I need the fixed half of a door latch, the part on the post that holds a roller for the door's bolt to catch behind. Door and post faces are level when shut. Measure x from the door's free edge toward the post, and z outward from the faces.

The post's face starts at x 3.5 and is 96 wide. Behind its skin is a 4 mm steel plate, from x 9 to 43 and 31 above and below the latch's middle. Shims lift your part to z 1. The roller is 10 across and 21 long, and turns on a coiled pin 4 x 30 at x 14.5, z 21.5. The bolt, 13.8 across, lies at z 10.5 with its nose at x 17.5. As the door shuts, it comes in from outside and rides over the roller. Latched, it pushes the roller outward with 49 N.

The part is wiped every day with 70% alcohol or dilute peroxide. We'll use 600 a year.

The bolt arrives from outside, passes the roller and ends up behind it, so the keeper must be open toward the door and outward. A throat 22 wide, cut back to x 20.5, does this. It leaves the roller 0.5 at each end and 1 behind, and the bolt's nose 3. The throat runs straight through to the foot, so a plain core forms it in the wax tool.

Two cheeks remain, each 4.5 thick, with 4 mm holes that grip the coiled pin. The load hardly matters to them: each holds 4 mm of the pin, which makes 25 / (4 x 4) = 1.6 MPa. They rise to z 30, which is 3.5 above the roller.

A flange of 54 x 28, 7 thick, takes four countersunk M4 screws into the plate, at x 19 and 33. The back slopes down to the post.

The keeper is investment cast in stainless 304, which bears the wiping, and polished. At 600 a year this costs less than milling the shape from solid. The pin and screw holes are drilled in a jig, for their position sets where the roller stands.

The model, in build123d:

```python
"""Keeper."""

from build123d import *

CLEAR = {3: 3.4, 4: 4.5, 6: 6.6}  # clearance holes
CROSS_SINK_D = 8.4
LATCH_FLANGE_W = 54
LATCH_SCREW_Y = 21
CAST_R = 0.8
LATCH_PIN_D = 4
KEEPER_X, KEEPER_END, KEEPER_TOP_END, KEEPER_W, KEEPER_H, KEEPER_FLANGE_T = 9, 40, 27.5, 31, 30, 8
KEEPER_SCREWS = [(x, y) for x in (19, 33) for y in (-LATCH_SCREW_Y, LATCH_SCREW_Y)]
SHIM_T, SHIMS = 0.5, 2  # under the keeper; one less draws the door in, one more lets it out
KEEPER_FOOT = SHIMS * SHIM_T
ROLLER_AT = (14.5, 21.5)
ROLLER_D = 10
ROLLER_L = 21


def outline(*corners):
    """A face through corners (x, y) or (x, y, radius)."""
    face = Face(Wire.make_polygon([c[:2] for c in corners]))
    for x, y, *radius in corners:
        if radius:
            face = face.fillet_2d(radius[0], [face.vertices().sort_by_distance((x, y))[0]])
    return face if face.normal_at().Z > 0 else -face


def root_fillets(start, end, y, z):
    """Along x, where a casting's two flanks stand on its flange."""
    section = outline((y + 2 * CAST_R, z), (y, z, CAST_R), (y, z + 2 * CAST_R), (y - CAST_R, z - CAST_R))
    strip = Solid.extrude(Plane.YZ.offset(start) * section, (end - start, 0, 0))
    return [strip, strip.mirror(Plane.XZ)]


def cast_flange(plan, foot, top):
    """With its upper edge rounded."""
    with BuildPart() as part:
        extrude(Pos(0, 0, foot) * plan, top - foot)
        fillet(part.edges().group_by(Axis.Z)[-1], CAST_R)
    return part.part


def keeper_plan():
    wing = LATCH_FLANGE_W / 2
    return outline((KEEPER_X + 3, -wing, 2), (KEEPER_END, -wing, 2), (KEEPER_END, wing, 2), (KEEPER_X + 3, wing, 2))


def keeper_throat():
    """For roller and bolt."""
    with BuildSketch() as throat:
        RectangleRounded(2 * ROLLER_AT[0] + ROLLER_D + 2, ROLLER_L + 1, 1)
    return throat.sketch


def keeper_casting():
    heel = KEEPER_END - 1
    with BuildPart() as part:
        body = outline((KEEPER_X, KEEPER_FOOT), (heel, KEEPER_FOOT), (heel, KEEPER_FLANGE_T + 2, 3), (KEEPER_TOP_END, KEEPER_H, 4), (KEEPER_X, KEEPER_H, 3))
        extrude(Plane.XZ * body, KEEPER_W / 2, both=True)
        fillet(part.faces().filter_by(Axis.Y).edges().filter_by(lambda e: e.center().Z > KEEPER_FOOT + 0.01), CAST_R)
        add(cast_flange(keeper_plan(), KEEPER_FOOT, KEEPER_FLANGE_T))
        add(root_fillets(KEEPER_X + 4, heel - 1, KEEPER_W / 2, KEEPER_FLANGE_T))
        extrude(keeper_throat(), KEEPER_H, mode=Mode.SUBTRACT)
    return part.part


with BuildPart() as part:
    add(keeper_casting())
    with Locations(Plane.XZ), Locations(ROLLER_AT):
        Hole(LATCH_PIN_D / 2)
    with Locations((0, 0, KEEPER_FLANGE_T)), Locations(KEEPER_SCREWS):
        CounterSinkHole(CLEAR[4] / 2, CROSS_SINK_D / 2, KEEPER_FLANGE_T, 90)

result = part.part
```
